A parking brake cable is led past a car's gearbox crossmember by a 7 mm hook, which needs an anchorage on the member's rear rail. That rail is an upright steel plate 4.76 mm thick, with a flat band 60 mm high at this place, and it runs at 16.5° to the cross-car direction. The hook's hole should be about 20 mm behind the rail's rear face; the pull is 750 N, level and straight back along the car, which is 16.5° from square to the rail and leans toward the car's centre. Road salt reaches it, and 600 are needed a year.

A plate stood square on the rail would hang on a short weld round its edge, so I bend a strip and give it a foot. It is laser cut from 4.76 mm S355MC, 18 mm wide, with one press brake bend of 38 degrees.

The foot lies flat on the rail over about 16 mm, with room for a weld all round. The ear leans toward the car's centre, 35.5 degrees from the pull. The line of pull then passes 19.4 mm from where the bend meets the foot: 750 x 19.4 = 14,550 N·mm on a modulus of 68 mm³ gives 214 MPa, about 0.6 of yield.

The 8 mm hole lets the hook in after coating and has 5 mm of steel round it, about one thickness. The ear's end is rounded about the same centre, so no corner catches the cable.

CAD program (FreeCAD, mm):

```python
"""Cable tab."""

import math

import FreeCAD as App
import Part
from FreeCAD import Vector

T = 4.76  # 3/16 in
BEND_R = 5  # inside radius of the bend
OUTER_R = BEND_R + T
TAB_W, TAB_EAR, TAB_ANGLE, TAB_HOLE = 18, 39, 38, 8
TAB_FOOT = 19

angle = math.radians(TAB_ANGLE)
c, s = math.cos(angle), math.sin(angle)
inner_x = T * math.tan(angle / 2)


def nearest_edge(shape, point):
    return min(shape.Edges, key=lambda e: e.CenterOfMass.distanceToPoint(point))


points = [
    (TAB_FOOT, 0),
    (0, 0),
    (-TAB_EAR * c, TAB_EAR * s),
    (-TAB_EAR * c + T * s, TAB_EAR * s + T * c),
    (inner_x, T),
    (TAB_FOOT, T),
]
profile = Part.makePolygon([Vector(x, y, -TAB_W / 2) for x, y in points + points[:1]])
tab = Part.Face(profile).extrude(Vector(0, 0, TAB_W))
tab = tab.makeFillet(OUTER_R, [nearest_edge(tab, Vector(0, 0, 0))])
tab = tab.makeFillet(BEND_R, [nearest_edge(tab, Vector(inner_x, T, 0))])

# Round end and hole
end_x = TAB_W / 2 - TAB_EAR
center = Vector(end_x, 0, 0)
y_axis = Vector(0, 1, 0)
end = Part.makeBox(TAB_W, T, TAB_W, Vector(end_x - TAB_W, 0, -TAB_W / 2))
end = end.cut(Part.makeCylinder(TAB_W / 2, T, center, y_axis))
hole = Part.makeCylinder(TAB_HOLE / 2, T, center, y_axis)
for tool in (end, hole):
    tool.rotate(Vector(0, 0, 0), Vector(0, 0, 1), -TAB_ANGLE)

result = tab.cut(end).cut(hole).removeSplitter()
Part.show(result)
```
